- Shuts a hand hole on top of a robot's wrist, through which a fitter reaches a motor's plugs.
- Hole: 60 × 80 with round ends, in the middle of a flat pad of 84 × 104 with R6 corners.
- Threads in the pad: four M4, at ±36 and ±46 from the centre. The two nearer the motor run through into the wrist, so the screws go in with thread locker, which seals them.
- Seal: a rubber frame on the pad, 12 wide, squeezed from 1.5 to 1.2 mm.
- Surroundings: flour and sugar dust, and a hose every night; IP65 is wanted.
- Weight counts, as the wrist is far out on the arm.
- Opened only for repairs. Yearly need: 300.

A flat plate on a flat pad is the simplest lid that seals. It follows the pad's outline, 84 × 104 mm with R6 corners, so no ledge collects dust and the seal is covered right to its edge.

The plate must press on the rubber between screws up to 46 mm apart. I choose 3 mm of aluminium 5052, which weighs about 70 g; steel of that thickness would weigh 200 g. The alloy also stands the nightly wash if its paint is scratched.

With screws at the corners alone, the plate would be too limp. To squeeze solid rubber by a fifth takes about 1 N/mm², or 12 N per mm of the frame. Over 92 mm that would bow half the plate's width (I = 42 × 3³ / 12 = 94.5 mm⁴) by 5 × 12 × 92⁴ / (384 × 70 000 × 94.5) = 1.7 mm. The squeeze is only 0.3 mm, so the rubber would stay loose midway and the hose could drive water in. Four more screws therefore stand midway along the sides, at (±36, 0) and (0, ±46). The longest span is then 46 mm, and the bow a sixteenth, 0.1 mm, which leaves the rubber squeezed by at least 0.2 mm.

The pad has threads only at the corners. I ask the wrist's designer for four more M4 at these places, as deep as the others; 4 mm of metal stays between each and the hand hole. The rubber frame needs 4.5 mm holes there too. The new thread nearest the motor also runs through into the wrist, so all eight screws go in with thread locker.

It is laser-cut, tumbled to break the edges, and painted. Eight 4.5 mm holes take the M4 screws, so a fitter needs one key to open it.

The model, in build123d:

```python
"""Hand cover."""

import math
from functools import cache
from typing import NamedTuple
from build123d import *

PITCH = {3: 0.5, 4: 0.7, 5: 0.8, 6: 1, 8: 1.25, 10: 1.5, 12: 1.75, 16: 2, 20: 2.5}
CLEAR = {3: 3.4, 4: 4.5, 5: 5.5, 6: 6.6, 8: 9, 10: 11, 12: 13.5, 16: 17.5, 20: 22}
GASKET = 1.5
PANEL, BRACKET = 4, 6                   # sheet that is tapped M3 and M4, and M6


class Holes(NamedTuple):
    """Holes of one size; each place has its z pointing out of the work."""
    places: list
    d: float
    depth: float
    kind: str = "drill"     # drill, tap, ream or sink (for an ISO 10642 head)
    fine: float = 0         # pitch of a fine thread

    @property
    def pitch(self):
        return self.fine or PITCH[self.d]


class Motor(NamedTuple):
    """AC servo with brake and encoder; z = 0 is the flange face, the shaft points to -z, the sockets to +x."""
    square: float
    flange: float
    corner: float
    body: float
    notch: float
    stator: float
    brake: float
    encoder: tuple      # diameter, top, reach of its socket
    pilot: float
    pcd: float
    screw: int
    shaft: tuple        # diameter, length
    key: tuple          # ISO 773: width, height above the shaft


class Reducer(NamedTuple):
    """Two-stage cycloidal unit; z = 0 is the seat of the case's flange, the carrier's face looks to +z."""
    flange: tuple       # diameter, height
    spigot: tuple       # diameter, length
    neck: tuple         # diameter, top
    carrier: tuple      # diameter, top
    race: float         # section of the main bearings
    case_screws: tuple  # count, size, pitch circle
    carrier_screws: tuple   # angles, size, pitch circle
    input: float        # diameter of the input gear or sleeve
    dowel: tuple        # in the carrier's face: angle, pitch circle
    ways: tuple = ()    # three openings that let grease through the carrier: diameter, pitch circle


WRIST_MOTOR = Motor(100, 10, 134, 100, 16, 146, 170, (84, 198, 46), 95, 115, 8, (19, 45), (6, 2.5))
WAIST = Reducer((424, 20), (360, 54), (356, 32), (324, 40), 7, (16, 12, 392),
                ((0, 22.5, 45, 67.5, 90, 140, 162.5, 185, 207.5, 230, 310, 335), 16, 284), 120, (347.5, 284))
BELT_CENTRES = 246.4                    # for a belt of 760
BOX_X = 378
BOX_TOP = 106
BOX_WALL = 12
COVER_SEAT, DUCT = 12, (168, 31)        # bottom cover's seat; width and roof of the cable duct
BOTTOM_SHEET, FOAM = 3, (5, 3.25)       # that cover, and its closed-cell gasket as cut and as squeezed against the cast seat
BOTTOM_DRAINS = (10, 8, 320)            # in that cover, for water that comes down the A1 tube: diameter, count, pitch circle
WINDOW = (200, 28, 86)                  # behind the connector plate: width, sill, top
HATCH, HATCH_RIM = (92, 80), 11         # over the back-up cells, on top of the box
WAIST_TUBE = 80                         # guards the harness in the A1 reducer
BULKHEAD = (112, 76, 96)
OVAL_X, OVAL, OVAL_FACE = 848, (176, 94), -92
FAR_OVAL = (430, 106)
NEAR_FACE = -95
CHEEK = [(0, 0, 102), (-258, 0, 85)]
PLATE_X, WRIST_PLATE, PLATE_PAD = -268, (54, 116), 1.5      # the plate lies on a milled pad
COVER_RIM = 13
HAND_HOLE, HAND_RIM = (84, 104), 12     # cover on top of the neck, over the A5 motor's plugs
SLEEVE, WRIST_SLEEVE, HOSE = 44, 30, 6                      # its grey sleeves, and the gripper's air hoses
LINES = {"A4 power": (9, 17.5, 270), "A5 power": (9, 17.5, 237), "A6 power": (9, 17.5, 303), "A1 power": (12, 7, 270), "A2 power": (12, 7, 150), "A3 power": (12, 7, 30),
         "earth": (4, 17.5, 207), "A1 encoder": (7, 17.5, 333), "A2 encoder": (7, 17.5, 181), "A3 encoder": (7, 17.5, 359), "A4 encoder": (6, 17.5, 155),
         "A5 encoder": (6, 17.5, 25), "A6 encoder": (6, 17.5, 129), "gripper": (6, 17.5, 51), "air in": (HOSE, 17.5, 103), "air back": (HOSE, 17.5, 77)}
TRUNK_CLAMP = 194
LINE_GAP = 1.2
TRUNK_BAR = 18                                              # that clamp's width along the lines
TRUNK_SEAL, SEAL_GRIP = (DUCT[0] + 4, 14, 10), 1            # the foam on its back, as cut: length, height, thickness; its notches are so much smaller than the lines


def sin(a):
    return math.sin(math.radians(a))


def cos(a):
    return math.cos(math.radians(a))


def facing(way, x=0, y=0, z=0, x_dir=None):
    """A plane through a point that looks along an axis: "+X", "-Y" and so on."""
    z_dir = [(1 if way[0] == "+" else -1) * (way[1] == a) for a in "XYZ"]
    return Plane((x, y, z), x_dir=x_dir or ((0, 1, 0) if way[1] == "X" else (1, 0, 0)), z_dir=z_dir)


def polar(plane, pcd, angles):
    return [plane.location * Rot(0, 0, a) * Pos(pcd / 2, 0, 0) for a in angles]


def ring(plane, count, pcd):
    return polar(plane, pcd, [360 * (k + 0.5) / count for k in range(count)])


def spots(plane, points):
    return [plane.location * Pos(*p) for p in points]


def corners(plane, a, b):
    return spots(plane, [(i * a / 2, j * b / 2) for i in (-1, 1) for j in (-1, 1)])


def local(plane, places):
    return [tuple(plane.to_local_coords(p.position))[:2] for p in places]


def motor_places(m, plane):
    return ring(plane, 4, m.pcd)


def profile(points, plane=Plane.XY):
    """A face through (u, v) corners; a third number rounds that corner."""
    area = sum(a[0] * b[1] - a[1] * b[0] for a, b in zip(points, [*points[1:], points[0]]))
    face = Face(Wire.make_polygon([p[:2] for p in points][::1 if area > 0 else -1]))
    for u, v, *radius in points:
        if radius:
            face = face.fillet_2d(radius[0], [min(face.vertices(), key=lambda c: math.hypot(c.X - u, c.Y - v))])
    return plane * face


def contour(circles, plane=Plane.XY, inset=0):
    """A face bounded by arcs of (u, v, radius) and their tangents, anticlockwise; a negative radius is hollow."""
    circles = [(Vector(u, v), r - inset) for u, v, r in circles]
    pairs = list(zip(circles, circles[1:] + circles[:1]))
    normals = [math.degrees(math.atan2((b - a).Y, (b - a).X) - math.acos((ra - rb) / (b - a).length)) for (a, ra), (b, rb) in pairs]
    edges = []
    for k, ((a, ra), (b, rb)) in enumerate(pairs):
        start, end = normals[k - 1], normals[k]
        turn = (end - start) % 360 - (360 if ra < 0 else 0)
        edges.append(Edge.make_three_point_arc(*(a + Vector(cos(t), sin(t)) * ra for t in (start, start + turn / 2, end))))
        edges.append(Edge.make_line(a + Vector(cos(end), sin(end)) * ra, b + Vector(cos(end), sin(end)) * rb))
    return plane * Face(Wire(edges))


def oblong(a, b, r, plane=Plane.XY):
    return profile([(-a / 2, -b / 2, r), (a / 2, -b / 2, r), (a / 2, b / 2, r), (-a / 2, b / 2, r)], plane)


def opening(cover, rim, plane=Plane.XY):
    """The window under an oblong cover."""
    return oblong(cover[0] - 2 * rim, cover[1] - 2 * rim, 4, plane)


def stadium(length, width, plane=Plane.XY):
    return contour([((width - length) / 2, 0, width / 2), ((length - width) / 2, 0, width / 2)], plane)


def disc(d, plane=Plane.XY):
    return Face(Wire.make_circle(d / 2, plane))


def turned(points, plane=Plane.XY):
    """The solid that a profile of (radius, z) sweeps about the plane's normal."""
    return plane * Solid.revolve(profile(points, Plane.XZ), 360, Axis.Z)


def hole_shape(h):
    """What the drill, and the tap or countersink after it, leave."""
    r, depth, mouth = h.d / 2, h.depth, [(h.d / 2, 0)]
    if h.kind == "tap":
        r, depth = (h.d - h.pitch) / 2, h.depth + 3 * h.pitch
        mouth += [(h.d / 2, -h.depth), (r, -h.depth)]
    if h.kind == "sink":
        r = CLEAR[h.d] / 2
        mouth = [(1.12 * h.d, 0), (r, r - 1.12 * h.d)]
    return turned([(0, 0), *mouth, (r, -depth), (0, -depth - 0.6 * r)])


def drill(*sets):
    for h in sets:
        shape = hole_shape(h)
        add([shape.moved(p) for p in h.places], mode=Mode.SUBTRACT)


REAR_PLANE = facing("+X", BOX_X, 0, (WINDOW[1] + WINDOW[2]) / 2)
BOTTOM_COVER = [(0, 0, 226), (BOX_X - 28, -100, 22), (BOX_X - 28, 100, 22)]
BASE_ROOMS = [(180, DUCT[0], 10, 240, DUCT[1]), (90, WINDOW[0] + 6, 12, BOX_X - BOX_WALL - 50, BOX_TOP - BOX_WALL - 4), (76, DUCT[0] + 6, 12, 252, 68)]
BOTTOM_SCREWS = [*polar(facing("-Z", z=COVER_SEAT), 428, range(60, 301, 48)), *spots(facing("-Z", z=COVER_SEAT), [(x, way * y) for x, y in ((240, 98), (BOX_X - 34, 111)) for way in (-1, 1)])]
REAR_SCREWS = spots(REAR_PLANE, [(u, v) for u in (-110, 0, 110) for v in (-38, 38)])
HATCH_PLANE = facing("+Z", 335, 58, BOX_TOP + 2, (0, 1, 0))
HATCH_SCREWS = corners(HATCH_PLANE, HATCH[0] - 12, HATCH[1] - 12)
CLAMP_SCREWS = [(0, -76), (0, 76)]
MARK_POINTS = [(-8, 0), (10, 0)]


def saddle_places(d, plane):
    return spots(plane, [(-d / 2 - 10, 0), (d / 2 + 10, 0)])


BRACKET_SCREWS = [[(30, -32), (26, -62)], [(86, 4), (60, 2)]]
OVAL_PLANE = facing("-Y", OVAL_X, OVAL_FACE)
FAR_OVAL_PLANE = facing("+Y", *FAR_OVAL)
OVALS = (OVAL_PLANE, FAR_OVAL_PLANE)
OVAL_SCREWS = [q for plane in OVALS for q in corners(plane, OVAL[0] - OVAL[1], OVAL[1] - 16)]
COVER_POINTS = [(94, 0), (13, -93), (13, 93), (-124, -86), (-124, 86), (-258, -77), (-258, 77), (-335, 0)]
MOTOR_PLATE_POINTS = [(-308, -26), (-308, 26), (-180, -16), (-180, 16)]     # the last two lie between the belt's spans
PLATE_PLANE = facing("-Y", PLATE_X, NEAR_FACE - PLATE_PAD)
PLATE_SCREWS = corners(PLATE_PLANE, WRIST_PLATE[0] - 12, WRIST_PLATE[1] - 12)
PLATE_CLAMP = Plane(PLATE_PLANE.location * Pos(42, 0) * Rot(0, 0, 90))
HAND_PLANE = facing("-Z", -328, 0, -78.5)
HAND_SCREWS = corners(HAND_PLANE, HAND_HOLE[0] - HAND_RIM, HAND_HOLE[1] - HAND_RIM)
# One more midway along each side, as the cover would bow off its gasket between the corners
HAND_SCREWS += spots(HAND_PLANE, [q for way in (-1, 1) for q in ((way * (HAND_HOLE[0] - HAND_RIM) / 2, 0), (0, way * (HAND_HOLE[1] - HAND_RIM) / 2))])


def plate_outline(plane=Plane.XY):
    """The wrist's connector plate, with a tab for the harness clamp."""
    a, b = WRIST_PLATE[0] / 2, WRIST_PLATE[1] / 2
    return profile([(-a, -b, 3), (a, -b, 3), (a, -32, 2), (a + 24, -32, 3), (a + 24, 32, 3), (a, 32, 2), (a, b, 3), (-a, b, 3)], plane)


HEAD_PAD_SCREWS = [(-10, 0), (10, 0)]


class Plate(NamedTuple):
    """A flat piece: its outline with its windows, and the holes that are drilled or tapped afterwards."""
    face: Face
    thick: float
    holes: list = []


def pierced(face, d, points):
    return face - [disc(d, Plane((u, v, 0))) for u, v in points]


def tapped(thick, size, points, fine=0):
    return Holes(spots(Plane.XY.offset(thick), points), size, thick + 2 * PITCH[size], "tap", fine)


AIR_THREAD = (10, 1)
BOARD_POINTS = [(u, v) for u in (-28, 28) for v in (-22, 22)]
USER_SOCKET, AIR_PORTS = (0, 30), [(-9, -32), (9, -32)]     # on the wrist's plate
GROMMET = 24
HEAD_CLAMP = (-42, -6)
OVAL_SHEET = 3
GUARD_PLATE = 2
REAR_PLATE = (236, 90, 6)       # the base's connector plate: width, height, corner


@cache
def plates():
    bottom = pierced(contour(BOTTOM_COVER, inset=2), CLEAR[5], local(facing("-Z", z=COVER_SEAT), BOTTOM_SCREWS))
    rear = pierced(oblong(*REAR_PLATE), CLEAR[5], local(REAR_PLANE, REAR_SCREWS))
    oval = pierced(stadium(*OVAL), CLEAR[5], local(OVAL_PLANE, OVAL_SCREWS[:4]))
    hatch = pierced(oblong(*HATCH, 6), CLEAR[4], local(HATCH_PLANE, HATCH_SCREWS))
    hand = pierced(oblong(*HAND_HOLE, 6), CLEAR[4], local(HAND_PLANE, HAND_SCREWS))
    half, reach = DUCT[0] / 2 - 2, WAIST_TUBE / 2 + 14 - TRUNK_CLAMP
    end, high = TRUNK_SEAL[0] / 2, TRUNK_SEAL[1]
    strip = profile([(-end, 0), (end, 0), (end, high, 3), (-end, high, 3)])
    wrist = pierced(plate_outline(), CLEAR[4], local(PLATE_PLANE, PLATE_SCREWS + saddle_places(WRIST_SLEEVE, PLATE_CLAMP)))
    feet, (u, v) = local(Plane.XY, saddle_places(SLEEVE, Plane.XY)), HEAD_CLAMP
    head_feet = [(u, v + w) for w, _ in local(Plane.XY, saddle_places(WRIST_SLEEVE, Plane.XY))]
    lower, upper = BRACKET_SCREWS
    x = -BELT_CENTRES
    motor = contour([(-308, -26, 10), (x - 41, -41, 11), (x, 0, 61), (-180, -26, 14), (-180, 26, 14), (x, 0, 61), (x - 41, 41, 11), (-308, 26, 10)])
    return {
        "bottom_cover": Plate(pierced(bottom, BOTTOM_DRAINS[0], local(Plane.XY, ring(Plane.XY, *BOTTOM_DRAINS[1:]))), BOTTOM_SHEET),
        "bottom_gasket": Plate(bottom - [disc(WAIST.spigot[0] + 12), *(oblong(*size, facing("+Z", x)) for *size, x, _ in BASE_ROOMS)], FOAM[0]),
        "battery_hatch": Plate(hatch, PANEL, [tapped(PANEL, 3, BOARD_POINTS)]),
        "hatch_gasket": Plate(hatch - opening(HATCH, HATCH_RIM), GASKET),
        # Between the harness and the turning A1 carrier
        "cable_guard": Plate(pierced(profile([(TRUNK_BAR / 2, -half, 4), (TRUNK_BAR / 2, half, 4), (-50, half, 20), (reach, 44, 12), (reach, -44, 12), (-50, -half, 20)]), CLEAR[4], CLAMP_SCREWS), GUARD_PLATE),
        # One above the lines and one below, stuck to the trunk clamp's halves. They shut the connector box off from the drained room under A1
        "trunk_seal": Plate((strip - [disc(d - SEAL_GRIP, facing("+Z", lane(name))) for name, (d, *_) in LINES.items()]).face(), TRUNK_SEAL[2]),
        "hand_cover": Plate(hand, OVAL_SHEET),
        "hand_gasket": Plate(hand - opening(HAND_HOLE, HAND_RIM), GASKET),
        "connector_gasket": Plate(rear - oblong(WINDOW[0], WINDOW[2] - WINDOW[1], 4), GASKET),
        "zero_mark": Plate(pierced(profile([(-20, -17, 2), (20, -17, 2), (20, 17, 2), (-20, 17, 2), (-20, 3), (-16, 0), (-20, -3)]), CLEAR[5], MARK_POINTS), 4),
        "lower_bracket": Plate(pierced(contour([(*feet[0], 12), (*lower[1], 11), (*feet[1], 12)]), CLEAR[6], lower), BRACKET, [tapped(BRACKET, 6, feet)]),
        "upper_bracket": Plate(pierced(contour([(*feet[0], 12), (feet[1][0], 0, 20), (*upper[0], 10), (feet[1][0], 0, 20)]), CLEAR[6], upper), BRACKET, [tapped(BRACKET, 6, feet)]),
        "elbow_gasket": Plate(pierced(disc(BULKHEAD[0]) - disc(BULKHEAD[1]), CLEAR[5], local(Plane.XY, ring(Plane.XY, 4, BULKHEAD[2]))), GASKET),
        "oval_cover": Plate(oval, OVAL_SHEET),
        "oval_gasket": Plate(oval - stadium(OVAL[0] - 32, OVAL[1] - 32), GASKET),
        "motor_plate": Plate(motor - disc(WRIST_MOTOR.pilot + 0.3, Plane((x, 0, 0))) - [stadium(10, CLEAR[6], Plane((*q, 0))) for q in MOTOR_PLATE_POINTS], 8,
                             [tapped(8, 8, local(Plane.XY, motor_places(WRIST_MOTOR, Plane((x, 0, 0)))))]),
        "belt_gasket": Plate(pierced(contour(CHEEK, inset=1.5) - contour(CHEEK, inset=COVER_RIM + 4), CLEAR[5], COVER_POINTS), GASKET),
        "wrist_plate": Plate(pierced(pierced(wrist, 20, [USER_SOCKET]), GROMMET, [(0, 0)]), PANEL, [tapped(PANEL, AIR_THREAD[0], AIR_PORTS, AIR_THREAD[1])]),
        "wrist_gasket": Plate(wrist - oblong(WRIST_PLATE[0] - 20, WRIST_PLATE[1] - 24, 8), GASKET),
        "head_bracket": Plate(pierced(profile([(20, -12, 3), (20, 12, 3), (u + 12, 12, 2), (u + 12, v + 33, 3), (u - 14, v + 33, 3), (u - 14, v - 33, 3), (u + 12, v - 33, 3), (u + 12, -12, 2)]),
                                      CLEAR[5], HEAD_PAD_SCREWS), 4, [tapped(4, 4, head_feet)]),
    }


def lane(name):
    """The y at which a line passes the trunk clamp."""
    widths = [d + LINE_GAP for d, *_ in LINES.values()]
    k = list(LINES).index(name)
    return sum(widths[:k]) + (widths[k] - sum(widths)) / 2


name = "hand_cover"

face, thick, holes = plates()[name]
with BuildPart() as p:
    extrude(face, thick, (0, 0, 1))
    drill(*holes)

result = p.part
```
